- A crosspiece under the mattress in the back and calf sections of a bed.
- It spans 730 mm between the inner faces of two side tubes, each 20 mm high with 4 mm corner radii.
- Its top must be level with the tubes' tops. The tubes land on the frame when the deck is flat, and the slat must stay clear of it.
- Load: 225 N spread as its usual share of an overload, and 700 N at the middle when someone kneels on the bed.
- Some slats also have a lifting track welded underneath near each end, so the underside has to be flat.
- The foam needs a broad, smooth face.
- Eleven per bed, 22,000 a year.

With 22,000 a year, one saw cut and no drilling is what I want. Flat box tube gives a broad face for the foam, a flat underside for the tracks and rounded edges, all as stock. I take 40 x 15 x 1.5 mm in mild steel, cut to 730 mm and welded between the side tubes.

The height comes from the room and the kneeling load. At 15 mm, set level with the tops of 20 mm tubes, the slat stays 5 mm clear of the frame that they land on. With its ends taken as free to turn, 700 N at the middle gives 700 x 730 / 4 = 128 N·m. Over a section modulus of 750 mm³ that is 170 MPa, below the steel's 235, and the welded ends relieve it further.

The model, in FreeCAD:

```python
"""Slat."""

import FreeCAD as App
import Part
from FreeCAD import Vector

FRAME_Y = 380
DECK, DECK_Y = (30, 20, 2), FRAME_Y  # the side tubes (wide, high, wall), and how far their centres stand from the slat's middle
DECK_IN = DECK_Y - DECK[0] / 2
SLAT = (40, 15, 1.5)


def rounded_bar(wide, high, radius, start, end):
    bar = Part.makeBox(end - start, wide, high, Vector(start, -wide / 2, -high / 2))
    long_edges = [e for e in bar.Edges if e.BoundBox.XLength > 1]
    return bar.makeFillet(radius, long_edges)


def box_section(size, start, end):
    wide, high, wall = size
    outer = rounded_bar(wide, high, 2 * wall, start, end)
    inner = rounded_bar(wide - 2 * wall, high - 2 * wall, wall, start, end)
    return outer.cut(inner)


start = -DECK_IN
end = DECK_IN

result = box_section(SLAT, start, end)
Part.show(result)
```
